This piece finishes the mouth of a wooden scabbard carried by a stage figure. It covers the end grain, lets the sword in and holds one end of a 3 mm hanging cord.

Position is measured from the wood's square end. The wood is 40 wide and 20 thick with fully round edges; inside it is a blade room 31 wide and 4 high, in the middle. The blade itself is 30 × 3. The figure's fist, a ball of 54 mm radius, grips the scabbard with its centre at 208, so everything must end before 150. The cord should start near the fist, on the scabbard's narrow edge.

It should pass for old brass at 2 m. The sword is put in by hand, now and then, by someone who may not aim well. Six a year.

Besides dressing the mouth, this piece has to guide a blade. It is sintered in PA12, painted as brass and glued on; six a year need no pattern.

A 2 mm end wall covers the end grain and stops the fitting against the wood. The slit in it is 32 × 5 mm, 1 mm larger each way than the room behind, so the wall never stands in the blade's path. A square outer edge would stop an ill-aimed point instead of guiding it, so a 1.5 mm chamfer opens the slit to 35 × 8 mm at the outer face. Behind the wall, the room is still drawn with a square edge, which leaves a bare ledge of wood 0.5 mm wide all round, on which the point can catch. The designer of the wooden halves is therefore asked for a 1 mm chamfer on the mouth of the room before this piece is glued on; it opens the mouth to 33 × 6 mm and takes the ledge away.

The sleeve covers 74 mm of wood, with 0.1 mm all round for glue and a 1.4 mm wall. That length holds the two wooden halves together where an ill-aimed blade would pry them apart, and it ends well clear of the fist.

Beads 4 mm wide at both ends and a 20 × 12 mm window in each face give it the cast look. The cord's eye, with a 6 mm hole, sits on the narrow edge 62 mm from the wood's end, at the fist's side.

CAD program (build123d, mm):

```python
"""Scabbard throat. x runs along the scabbard from the outer face of the end wall; the wood's square end lies at x = 2."""

from build123d import *

GLUE_GAP = 0.1
SCABBARD_W = 40
SCABBARD_T = 20
FITTING_WALL = 1.5
THROAT_L = 76
LUG_Y = -SCABBARD_W / 2 - 5
FRET = (20, 12)
BLADE_W = 30
SLIT_CHAMFER = 1.5


def block(x, y, z, mode=Mode.ADD):
    with Locations((min(x), min(y), min(z))):
        Box(*(abs(b - a) for a, b in (x, y, z)), align=Align.MIN, mode=mode)


def sheath(more, x0, x1):
    """The scabbard's outside, grown by more."""
    with BuildPart() as solid:
        with BuildSketch(Plane.YZ.offset(x0)):
            SlotOverall(SCABBARD_W + 2 * more, SCABBARD_T + 2 * more)
        extrude(amount=x1 - x0)
    return solid.part


def fitting(length, lug=None):
    """A sleeve with a bead at each end, a pierced window in each face, and a lug for the cord. The wood is sanded to fit it."""
    add(sheath(FITTING_WALL, 0, length))
    for x in (0, length - 4):
        add(sheath(FITTING_WALL + 1, x, x + 4))
    with BuildSketch() as window:
        with Locations((length / 2, 0)):
            SlotOverall(*FRET)
    extrude(window.sketch, SCABBARD_T, both=True, mode=Mode.SUBTRACT)
    if lug:
        with Locations((lug, LUG_Y, 0)):
            Cylinder(7, 4)
            Cylinder(3, 4, mode=Mode.SUBTRACT)


with BuildPart() as throat:
    fitting(THROAT_L, THROAT_L - 12)
    add(sheath(GLUE_GAP, 2, THROAT_L), mode=Mode.SUBTRACT)
    block((0, 2), (-BLADE_W / 2 - 1, BLADE_W / 2 + 1), (-2.5, 2.5), Mode.SUBTRACT)
    chamfer(throat.faces().sort_by(Axis.X)[0].inner_wires()[0].edges(), SLIT_CHAMFER)  # leads an ill-aimed point into the slit

result = throat.part
```
